In a small direct-drive spindle, a ring magnet of 10.8 mm outside, 7.44 mm bore and 24 mm length has to turn with a 6 mm shaft, yet it is brittle and may not be squeezed. Heights count from the shaft's shoulder, 6.9 mm in diameter: the magnet fills 0 to 24 mm, and a thrust bearing's inner ring, 8.2 mm outside, sits at 28 mm with its fixed parts starting just beyond 8.3 mm. The stack is clamped with about 250 N, passes up to 170 N of thrust from shoulder to bearing, and drives 0.056 N·m through friction at its ends; 600 spindles are built a year.

The clamp's load has to pass inside the magnet, so this is a sleeve 28 mm long that reaches from shoulder to bearing. The magnet is bonded on a 7.4 mm seat and touches neither of them.

The wall under the magnet is (7.4 − 6.02)/2 = 0.69 mm. Clamp and thrust together give 420 N on the 8.9 mm² that bears on the shoulder, or 47 MPa, which is little for steel. I choose 420 stainless because it is also magnetic and helps close the magnet's flux. The top 4 mm widens to 8.2 mm: it gives the magnet a face to sit against, covers the bearing's inner ring, and stays off the parts that stand still. Seat and reamed bore are turned in one chucking, so the magnet runs true, and both ends are faced so that clamping doesn't bend the shaft.

CAD program (CadQuery, mm):

```python
"""Rotor spacer. A steel sleeve from the shaft's shoulder to the bearing. The magnet is bonded on it, and is not clamped.
Origin: on the shoulder, z toward the bearing. STATOR_Z (the magnet's ends) and UPPER_Z (the bearing's face) count from a datum 94.5 mm below it."""

import cadquery as cq

LEAD = 0.3  # lead-in chamfers
STATOR_Z = (94.5, 118.5)
NECK_D = 6
UPPER_Z = 122.5
SLEEVE_D, SLEEVE_SEAT = 8.2, 7.4


def section(steps):
    """The half section of a round piece, from (diameter, z) corners."""
    corners = [(d / 2, z) for d, z in steps]
    return cq.Workplane("XZ").polyline(corners).close()


SLEEVE_BORE, SLEEVE_L = NECK_D + 0.02, UPPER_Z - STATOR_Z[0]
SLEEVE_STEPS = [(SLEEVE_SEAT - LEAD, 0), (SLEEVE_SEAT, LEAD), (SLEEVE_SEAT, STATOR_Z[1] - STATOR_Z[0]), (SLEEVE_D, STATOR_Z[1] - STATOR_Z[0]), (SLEEVE_D, SLEEVE_L)]

spacer = section([(SLEEVE_BORE, 0), *SLEEVE_STEPS, (SLEEVE_BORE, SLEEVE_L)]).revolve(360, (0, 0, 0), (0, 1, 0))

result = spacer
```
